Design a 550 g quadcopter's lower body for dry weather, 0 to 40 °C. Points are x/y in mm from the centreline, nose toward −y, z from the ground.

- Front arms: pivots ±29.8/−43.8, undersides z 47.6, open 32° ahead of abeam, folding 114° rearward.
- Rear arms: ±30.2/43.2, z 17.8, open 33° behind abeam, folding 120° forward.
- All arms: 11.5 wide, roots Ø13.8, on tapered steel feet 5.6×8.4, turned 60° from the open arm toward the folded one with the 8.4 crosswise, reaching 3.4 below the undersides, pulled down by M2. Hard landing 27 N at 121; stop torque 0.17 N m.
- Top shell: seams z 56 and 28.4; screws ±20.2/−76.9, ±27.5/−60, ±26.1/52.3; holds the heads of the hinge pins.
- Nose lights: 0.8 board between hull and top shell at ±20.2/−76.9; clear strip ahead of y −72.5, x up to ±30, from z 50.9.
- Belly cover: seam z 13.2; screws ±27.5/29, ±19.2/−35.6, their bosses meeting the hull's at z 11.1.
- Battery tunnel: 41.2 wide, on z 21; screws ±14.2/−36.6, and ±24.4/−5 at z 50.1.
- Battery: 38 wide, slides in from the tail on z 21; its socket rests on z 29, y −39 to −34.3.
- Video board: z 16.6; screws ±18/−27, ±18/7; card slot right, y −4.7.
- Gimbal: damper necks Ø4 at ±16/−49, ±16/−69, z 43; Ø24 cup at 0/−60.
- Camera guard: slots x ±18.1–20.85, z 22–32, at y −40, in which barbed tongues 1.2 thick spring inward; rails for its lips x ±20.4–23.4, z 35.6–37, y −54 to −42.5.

Yearly need: 30,000.

One piece has to hold four hinges, a battery and a camera in line, so I mould it in ABS with 1.2 mm walls. Ahead of the step at y 12.4 the outside draws downward, behind it upward; the battery's bay draws upward and the video board's downward. Slides form the guard's slots and rails.

A hard landing bends a hinge with 27 × 121 = 3.3 N m, which needs a drop test. Each steel foot therefore sits in a tapered pocket in an 11.4 mm boss, and its M2 screw pulls it tight. The top shell holds the hinge pin's head 13 mm higher, so foot and head share the moment as 3270 / 13 = 250 N each. The boss ends 0.3 mm below the arm's root, so the arm turns freely.

The ends of each arm's sweep are stops. The front one is a wall along the open arm, braced against a screw tube; the rear one is a buttress beside the tail's screw tube. A rear arm folded 120° stands 1.3 mm clear of the bare flank and could turn about 2.4° too far, so each flank has a rib at y 9 to 10, its face at x ±26.2, from z 16 up into the flare. The rib is about as thick as the wall behind it, and the stop torque presses the arm on it with 0.17 / 0.0335 = 5 N.

The hole above the gimbal's cup is 27 mm wide, which leaves 1.5 mm all round when the cup rises into it on its dampers. Guides at the tail hold the tunnel's ends and lead the battery in. Slots in the floor bare the battery's underside to the air in the video board's bay; the battery lies on them, so no air passes through.

CAD program (build123d, mm):

```python
"""Hull."""

import functools
import math
from build123d import *

WALL = 1.2
DRAFT = math.tan(math.radians(0.8))
PILOT_D, PILOT_DEPTH, CLEAR_D, HEAD_ROOM_D = 1.3, 4.8, 1.9, 3.7
BOSS_D, TUBE_D = 3.9, 5.8
M2_CLEAR_D = 2.2
BELLY_Z = 8.5
LOW_SEAM = 13.2
FLOOR_Z = 21
CHEEK_SEAM = 28.4
JOWL_Z = 37
DECK_Z = 43
SEAM = 56
SIDE_X = 23.6
BAY_X = 22
FRONT_Y, STEP_Y, TAIL_Y = -40, 12.4, 56
NOSE_PLAN = [(0, -88.9, 70), (20.2, -85.2, 14), (32.1, -73.2, 11), (37.6, -43, 160), (37, -21, 7)]  # x, y, corner radius
KEEL_TOP = [(24.3, FRONT_Y - 0.6, 2), (28.9, -8, 0), (29.8, STEP_Y - 0.6, 0)]
CHEEK_PLAN = [(SIDE_X, 20.5, 0), (37, 32.5, 4), (37, 52.6, 4), (SIDE_X, TAIL_Y - 0.3, 0)]
LOW_CHEEK_TOP = 15.4
CHEEK_DISH = 0.5
MOUTH_X = 19.4
MOUTH_TOP = 50.1
SIDE_SEAM_H, SIDE_SEAM = 2.4, [(11, 32), (2.5, 32.9), (-6, 46.2)]  # y, z of the fine line on each flank
STRIP_PROFILE = [(16.6, 53.8, 0.8), (18.3, 50.9, 1.5), (30, 50.9, 1), (30.3, 58.6, 1), (21, 58.6, 1), (19.7, 57.4, 0.8), (16.2, 57.4, 0.8), (15, 58.6, 0.8)]  # x, z
STRIP_BACK = -72.5
CARD_SLOT_Y, CARD_SLOT_W = -4.7, 12  # microSD card, 11 wide
FLANK_DENT_Y, FLANK_DENT_TOP, FLANK_DENT = (2.5, 16), 15, 0.35
GUARD_SLOT_X, GUARD_SLOT_Z = (18.1, 20.85), (22, 32)
RAIL_X, RAIL_Y, RAIL_Z = 23.4, (-54, -42.5), 35.6  # the channel under each jowl that carries the guard
DUCT_X, CABLE_WAY_X, INLET_W, INLET_H = 22.25, (4, 11), 6, 2.2
NOSE_SCREW, SHOULDER_SCREW, TAIL_SCREW = (20.2, -76.9), (27.5, -60), (26.1, 52.3)
BELLY_SCREWS = [(27.5, 29), (19.2, -35.6)]
FRONT_PIVOT = (29.8, -43.8)
FRONT_Z = 47.6
FRONT_OPEN = -32
FRONT_FOLD = 114
REAR_PIVOT = (30.2, 43.2)
REAR_Z = 17.8
REAR_OPEN = 33
REAR_FOLD = 120
SLOT_Z = FRONT_Z - 1.2
ARM_W = 11.5
ROOT_D = 13.8
THIN_BOARD = 0.8
HINGE_BOSS_D = 11.4
SEAT_W = 5.6
SEAT_L = 8.4
SEAT_TAPER = 0.35
SEAT_FOOT = -3.4
SEAT_SHIM = 0.3
SEAT_TURN = REAR_FOLD / 2
GIMBAL_Y = -69
YAW_BACK = 9
CUP_D = 24
DAMPERS = [(16, -49), (16, -69)]
DAMPER_NECK = 4
GUARD_X = 20.9
PACK_NOSE = 1.5
PLUG_Z = 29
TUNNEL_X, TUNNEL_FRONT, TUNNEL_REAR, TUNNEL_Z, TUNNEL_WALL = 19.5, -33.2, 53, MOUTH_TOP, 1.1
TUNNEL_FOOT, TUNNEL_EAR = (14.2, -36.6), (24.4, -5)
VIDEO_Y = -10
VIDEO_Z = 15.6
VIDEO_SCREW = (18, 17)
FIN_PITCH = 3.8
X, Y = Plane.YZ, Plane.XZ  # a shape drawn along z then lies along +x, or along -y
SIDES = (1, -1)


def outline(corners, z=0.0, inset=0.0):
    """A closed wire through anticlockwise corners (x, y, radius), moved in by inset."""
    points, ends = [Vector(x, y, z) for x, y, _ in corners], []
    for k, corner in enumerate(points):
        u, v = (corner - points[k - 1]).normalized(), (points[(k + 1) % len(points)] - corner).normalized()
        turn = math.atan2(u.cross(v).Z, u.dot(v))
        tip = corner + Vector(-u.Y - v.Y, u.X + v.X) * (inset / (1 + u.dot(v)))
        radius = corners[k][2] and max(corners[k][2] - inset * math.copysign(1, turn), 0.2)
        run = radius * math.tan(abs(turn) / 2)
        crown = tip + (v - u).normalized() * (radius / math.cos(turn / 2) - radius) if radius else None
        ends.append((tip - u * run, crown, tip + v * run))
    edges = []
    for k, (start, crown, end) in enumerate(ends):
        edges += [Edge.make_three_point_arc(start, crown, end)] if crown is not None else []
        edges.append(Edge.make_line(end, ends[(k + 1) % len(ends)][0]))
    return Wire(edges)


def flipped(corners):
    """The same outline on the other side of x = 0."""
    return [(-x, y, r) for x, y, r in reversed(corners)]


def both(half):
    """A whole outline from its +x half."""
    return half + flipped([c for c in half if c[0]])


def pair(*points):
    return [(side * x, y) for x, y in points for side in SIDES]


def oblong(x0, x1, y0, y1, r=0.0):
    (x0, x1), (y0, y1) = sorted((x0, x1)), sorted((y0, y1))
    return [(x0, y0, r), (x1, y0, r), (x1, y1, r), (x0, y1, r)]


def ruled(*wires):
    return Solid.make_loft(list(wires), ruled=True)


def slab(corners, *levels):
    """A ruled body through one outline at levels (z, inset)."""
    return ruled(*(outline(corners, z, inset) for z, inset in levels))


def prism(corners, z0, z1, slope=0.0, inset=0.0):
    """An extrusion from z0 that narrows toward z1 by slope."""
    return slab(corners, (z0, inset), (z1, inset + slope * abs(z1 - z0)))


def block(x0, x1, y0, y1, z0, z1, r=0.0, slope=0.0):
    return prism(oblong(x0, x1, y0, y1, r), z0, z1, slope)


def post(x, y, z0, z1, d, slope=0.0):
    """A round pin, d across at z0, that narrows toward z1 by slope."""
    at, length = Plane((x, y, z0), (1, 0, 0), (0, 0, z1 - z0)), abs(z1 - z0)
    return Solid.make_cone(d / 2, d / 2 - slope * length, length, at) if slope else Solid.make_cylinder(d / 2, length, at)


def boss(x, y, tip, root, d=BOSS_D):
    """A drafted boss, d across at its tip."""
    return post(x, y, tip, root, d, -DRAFT)


def pilot(x, y, mouth, way, depth=PILOT_DEPTH):
    return post(x, y, mouth - way * 0.1, mouth + way * depth, PILOT_D)


def polar(r, angle, at=(0, 0)):
    return at[0] + r * math.cos(math.radians(angle)), at[1] + r * math.sin(math.radians(angle))


def twice(*solids):
    """Features of the +x side with their mirror images."""
    return [*solids, *(s.mirror(Plane.YZ) for s in solids)]


def cut(*solids):
    add(list(solids), mode=Mode.SUBTRACT)


def arm_frame(pivot, heading):
    return Pos(*pivot) * Rot(0, 0, heading)


def front_slot(z0, z1):
    """The room that a front arm sweeps; its ends are the stops."""
    half, fold = ARM_W / 2, FRONT_OPEN + FRONT_FOLD
    ahead, behind = polar(half, FRONT_OPEN - 90, FRONT_PIVOT), polar(half, fold + 90, FRONT_PIVOT)
    corners = [ahead, polar(22, FRONT_OPEN, ahead), (48, 20), polar(62, fold, behind), behind]
    return prism([(x, y, 0) for x, y in corners], z0, z1, -DRAFT)


def strip_window(play=0.0):
    return Y * prism(both(STRIP_PROFILE), -STRIP_BACK - play, 95, inset=-play)


@functools.cache
def keel(depth=0.0, z0=LOW_SEAM, z1=SEAM):
    """The hull ahead of the step: narrow at the belly, flared toward the top shell."""
    foot = [(SIDE_X, FRONT_Y, 2), (SIDE_X, -8, 0), (SIDE_X, STEP_Y - depth * 0.85, 0)]
    at = lambda z: [tuple(a + (b - a) * (z - LOW_SEAM) / (SEAM - LOW_SEAM) for a, b in zip(p, q)) for p, q in zip(foot, KEEL_TOP)]
    return ruled(*(outline(both(at(z)), z, depth) for z in (z0, z1)))


def tray_plan(back, side):
    """The nose's outline, drawn back and in."""
    share = [(0, 1), (0.2, 1), (0.8, 0.45), (1, 0), (1, -0.1)]
    return both([(x - side * a, y + back * b, r) for (x, y, r), (a, b) in zip(NOSE_PLAN, share)] + [(21 - side * 0.3, -5 - side * 1.5, 0)])


TRAY_LEVELS = [(DECK_Z, 9.5, 3.6), (46, 4.7, 0.9), (FRONT_Z - SEAT_SHIM, 4, 0.4), (SEAM, 0, 0)]  # z, back, in


@functools.cache
def tray(depth=0.0):
    """The hull under the nose and shoulders."""
    lifts = [(1, 0.55), (0.6, 0.9), (0.2, 1.05), (0.1, 1.05)]
    return ruled(*(outline(tray_plan(back, side), z + depth * up, depth * across) for (z, back, side), (up, across) in zip(TRAY_LEVELS, lifts)))


def jowl(depth=0.0):
    """The swelling under a front hinge."""
    low = [(BAY_X + 0.1, -55, 0), (26, -54, 0), (27.2, -43, 0), (26.8, -30, 0), (24.5, -24, 0), (BAY_X + 0.1, -24, 0)]
    high = [(BAY_X, -70, 0), (28.4, -68, 0), (33.2, -43, 0), (32.9, -24, 0), (24.5, -15, 0), (BAY_X, -15, 0)]
    return ruled(outline(low, JOWL_Z + depth, depth * 0.9), outline(high, DECK_Z + depth * 1.1, depth * 0.9))


def jowl_opening():
    """Joins the hollow of a swelling to the battery bay."""
    return block(20, 24.2, FRONT_Y + WALL - 0.3, -26, JOWL_Z + WALL, DECK_Z + 2, slope=-DRAFT)


def seat_foot(z=0.0):
    """The tapered steel foot under an arm's root at z. It enters its pocket up to 5 degrees askew, and its screw draws it round and tight."""
    return slab(oblong(-SEAT_W / 2, SEAT_W / 2, -SEAT_L / 2, SEAT_L / 2, 1.6), (z + SEAT_FOOT, SEAT_TAPER), (z - SEAT_SHIM - 0.5, 0), (z - SEAT_SHIM / 2, 0))


def front_stop():
    """A wall along the open arm's side, braced against the shoulder's screw tube."""
    side, frame = -ARM_W / 2, arm_frame(FRONT_PIVOT, FRONT_OPEN)
    wall = frame * prism([(6, side + 0.1, 0), (6, side - 7, 0), (7.1, side - 7, 0), (7.1, side - 1.2, 0), (14, side - 1.2, 0), (14, side + 0.1, 0)], SEAM, DECK_Z, -DRAFT * 0.7)
    return wall - front_slot(SLOT_Z, SEAM + 1)


def rear_stop():
    """A buttress between the open arm's side and the tail's screw tube; its tongue bears on the inside of the top shell's cheek."""
    front, foot = REAR_PIVOT[1] + 5, LOW_CHEEK_TOP - CHEEK_DISH - 0.1
    cheek = [(SIDE_X - 1, front, 0), (CHEEK_PLAN[2][0], front, 0), CHEEK_PLAN[2], (SIDE_X - 1, TAIL_Y - 0.1, 0)]
    buttress = prism(cheek, foot, CHEEK_SEAM, DRAFT, 0.1) & arm_frame(REAR_PIVOT, REAR_OPEN) * block(-10, 7.7, ARM_W / 2 - 0.02, 20, foot, CHEEK_SEAM, slope=DRAFT)
    tongue = Pos(REAR_PIVOT[0], 52) * Rot(0, 0, -13) * block(-1.3, 1.3, -0.6, 0.6, CHEEK_SEAM - 0.1, CHEEK_SEAM + 1.8, slope=0.05)
    return buttress + tongue


def rear_fold_stop():
    """A rib on the flared flank, against the folded rear arm's side. It draws downward with the flank."""
    side = -ARM_W / 2
    rib = arm_frame(REAR_PIVOT, REAR_OPEN - REAR_FOLD) * block(32.7, 34.2, side - 4, side + 0.29, 35, 16, slope=DRAFT)
    return rib - keel(WALL / 2)


def guard_slots(front=FRONT_Y - 2):
    return twice(Y * block(*GUARD_SLOT_X, *GUARD_SLOT_Z, -FRONT_Y - 2.2, -front))


def rail_channel(front=RAIL_Y[0] - 2, play=0.0):
    return Y * prism(oblong(GUARD_X - 0.5, RAIL_X, RAIL_Z, JOWL_Z), -RAIL_Y[1] + 6 * play, -front, -DRAFT * 0.7, play)


def flank_dent(grow=0.0):
    """A shallow dent behind the card slot."""
    return X * prism(oblong(*FLANK_DENT_Y, BELLY_Z, FLANK_DENT_TOP, 1.5), FLANK_DENT - SIDE_X + grow, -SIDE_X - 2, inset=-grow)


def side_seam():
    """A fine step in the flared flank."""
    (x0, y0, _), (x1, y1, _) = KEEL_TOP[1:]
    sections = []
    for y, z in SIDE_SEAM:
        foot = z - SIDE_SEAM_H
        x = SIDE_X + (x0 + (x1 - x0) * (y - y0) / (y1 - y0) - SIDE_X) * (foot - LOW_SEAM) / (SEAM - LOW_SEAM)
        sections.append(Wire.make_polygon([(x - 0.02, y, foot - 0.4), (x + 2, y, foot - 0.4), (x + 2, y, z), (x + 0.01, y, z)]))
    return ruled(*sections)


def belly_room(depth, z1):
    return block(-SIDE_X + depth, SIDE_X - depth, FRONT_Y + depth, TAIL_Y - depth, LOW_SEAM - 1, z1, 1, DRAFT)


@functools.cache
def make_hull():
    shelf, rear_shelf, deck = FRONT_Z - SEAT_SHIM, REAR_Z - SEAT_SHIM, DECK_Z + WALL
    inside = keel(WALL / 2, FLOOR_Z - WALL / 2).fuse(tray(WALL / 2), *twice(jowl(WALL / 2)))
    with BuildPart() as hull:
        add([keel(), tray(), *twice(jowl())])
        add(block(-SIDE_X, SIDE_X, STEP_Y - 1, TAIL_Y, LOW_SEAM, CHEEK_SEAM, slope=DRAFT))
        add(twice(prism([(SIDE_X - 1, CHEEK_PLAN[0][1] - 0.9, 0), *CHEEK_PLAN[1:3], (SIDE_X - 1, TAIL_Y, 0)], LOW_SEAM, LOW_CHEEK_TOP, DRAFT)))
        cut(*twice(prism([(SIDE_X - WALL, CHEEK_PLAN[0][1] - 1.1, 0), *CHEEK_PLAN[1:3], (SIDE_X - WALL, TAIL_Y, 0)], LOW_CHEEK_TOP - CHEEK_DISH, LOW_CHEEK_TOP + 0.1, -0.5, WALL + 0.4)))
        add(twice(block(BAY_X + 0.15, RAIL_X + WALL, RAIL_Y[0], RAIL_Y[1] + WALL, JOWL_Z + 0.2, RAIL_Z - WALL, slope=DRAFT)))
        add(block(-16.7, 16.7, -78.9, -74.3, DECK_Z + 1.8, DECK_Z - 2, 1.8, 0.2))  # lip over the camera
        cut(keel(WALL, FLOOR_Z, SEAM + 1), tray(WALL), *twice(jowl(WALL), jowl_opening()), belly_room(WALL, FLOOR_Z - WALL))
        cut(block(-DUCT_X, DUCT_X, 0, 70, FLOOR_Z, SEAM + 1, slope=-DRAFT))
        cut(*twice(front_slot(SLOT_Z, SEAM + 1), post(*FRONT_PIVOT, SLOT_Z, SEAM + 1, ROOT_D + 0.6, -DRAFT)), strip_window(0.1), *twice(side_seam()), flank_dent())
        # Stops of the arms, hinge seats and screw tubes
        back_wall = arm_frame(FRONT_PIVOT, FRONT_OPEN + FRONT_FOLD) * block(8, 37, ARM_W / 2 + 0.1, ARM_W / 2 + 1.1, SEAM, 30, slope=-DRAFT * 0.7)
        upright = [back_wall, front_stop(), boss(*FRONT_PIVOT, shelf, 30, HINGE_BOSS_D), boss(*SHOULDER_SCREW, SEAM, 30, TUBE_D), boss(*NOSE_SCREW, SEAM - THIN_BOARD, 30, TUBE_D), boss(*TUNNEL_EAR, TUNNEL_Z, 20)]
        add(twice(*(s for u in upright for s in (u & inside).solids())))
        add(twice(boss(*FRONT_PIVOT, shelf, SLOT_Z - 0.1, HINGE_BOSS_D + 0.02), boss(*REAR_PIVOT, rear_shelf, LOW_SEAM, HINGE_BOSS_D), boss(*TAIL_SCREW, CHEEK_SEAM, LOW_SEAM, TUBE_D - 0.3)))
        add(twice(rear_stop(), rear_fold_stop()))
        cut(*twice(post(*FRONT_PIVOT, DECK_Z, 30, HINGE_BOSS_D - 2.2, -DRAFT), post(*REAR_PIVOT, rear_shelf, CHEEK_SEAM + 1, ROOT_D + 0.5, -DRAFT)))
        for pivot, heading, z in ((FRONT_PIVOT, FRONT_OPEN + SEAT_TURN, FRONT_Z), (REAR_PIVOT, REAR_OPEN - SEAT_TURN, REAR_Z)):
            cut(*twice(arm_frame(pivot, heading) * seat_foot(z), post(*pivot, z - 1, z + SEAT_FOOT - 2, M2_CLEAR_D)))
        for at, seat in ((SHOULDER_SCREW, SEAM - WALL), (NOSE_SCREW, SEAM - THIN_BOARD - 1), (TAIL_SCREW, CHEEK_SEAM - WALL)):
            cut(*twice(post(*at, seat, seat - 22, HEAD_ROOM_D - 0.2, -DRAFT * 0.7), post(*at, seat - 0.1, seat + 2, CLEAR_D)))
        # Openings: rear arm wires, gimbal, dampers, guard, memory card
        cut(*twice(block(20, SIDE_X + 0.1, REAR_PIVOT[1] - 7, REAR_PIVOT[1] + 4.5, FLOOR_Z, CHEEK_SEAM + 1, slope=-DRAFT)))
        cut(post(0, GIMBAL_Y + YAW_BACK, DECK_Z - 0.1, deck + 0.1, CUP_D + 3), *(post(x, y, DECK_Z - 0.1, deck + 0.1, DAMPER_NECK) for x, y in pair(*DAMPERS)), *guard_slots(), *twice(rail_channel()))
        cut(block(-26, -22, CARD_SLOT_Y - CARD_SLOT_W / 2, CARD_SLOT_Y + CARD_SLOT_W / 2, LOW_SEAM - 1, VIDEO_Z - 0.1))
        cut(*(block(-12, 12, y, y + 3, FLOOR_Z - 2, FLOOR_Z + 0.1, 1) for y in range(14, 48, 7)), *twice(block(*CABLE_WAY_X, FRONT_Y + 1.5, FRONT_Y + 5.7, FLOOR_Z - 2, FLOOR_Z + 0.1, 1)))
        cut(*(block(x - INLET_W / 2, x + INLET_W / 2, FRONT_Y - 1, FRONT_Y + 2, LOW_SEAM - 1, LOW_SEAM + INLET_H, slope=DRAFT) for x in (-2 * FIN_PITCH, 0, 2 * FIN_PITCH)))
        # Battery guides with their lead-in, which also hold the tunnel's ends; socket rests; bosses for tunnel, video module and belly cover
        outer, end = TUNNEL_X + TUNNEL_WALL + 0.2, TUNNEL_REAR + 0.2
        guide = [(outer, end - 4, 0), (SIDE_X - 0.8, end - 4, 0), (SIDE_X - 0.8, TAIL_Y - 0.4, 0), (MOUTH_X + PACK_NOSE, TAIL_Y - 0.4, 0), (MOUTH_X, end + 0.6, 0), (MOUTH_X, end, 0), (outer, end, 0)]
        add(twice(prism(guide, CHEEK_SEAM - 0.5, FLOOR_Z - 0.1, -DRAFT), block(2.2, 3.3, FRONT_Y + 0.6, TUNNEL_FRONT - 1.5, PLUG_Z, FLOOR_Z - 0.1, slope=-DRAFT)))
        video = pair((VIDEO_SCREW[0], VIDEO_Y - VIDEO_SCREW[1]), (VIDEO_SCREW[0], VIDEO_Y + VIDEO_SCREW[1]))
        add([boss(x, y, VIDEO_Z + 1, FLOOR_Z - 0.6) for x, y in video])
        add([block(x - BOSS_D / 2, x + BOSS_D / 2, FRONT_Y + 0.3, y + BOSS_D / 2, VIDEO_Z + 1, FLOOR_Z - 0.6, 0.6, -DRAFT) for x, y in pair(TUNNEL_FOOT)])
        add(twice(boss(*BELLY_SCREWS[0], BELLY_Z + 2.6, LOW_SEAM + 0.1), boss(*BELLY_SCREWS[1], BELLY_Z + 2.6, FLOOR_Z - 0.6)))
        cut(*(pilot(x, y, VIDEO_Z + 1, 1) for x, y in video + pair(TUNNEL_FOOT)), *twice(pilot(*TUNNEL_EAR, TUNNEL_Z, -1)))
        cut(*twice(pilot(*BELLY_SCREWS[0], BELLY_Z + 2.6, 1), pilot(*BELLY_SCREWS[1], BELLY_Z + 2.6, 1)))
    return hull.part


result = make_hull()
```
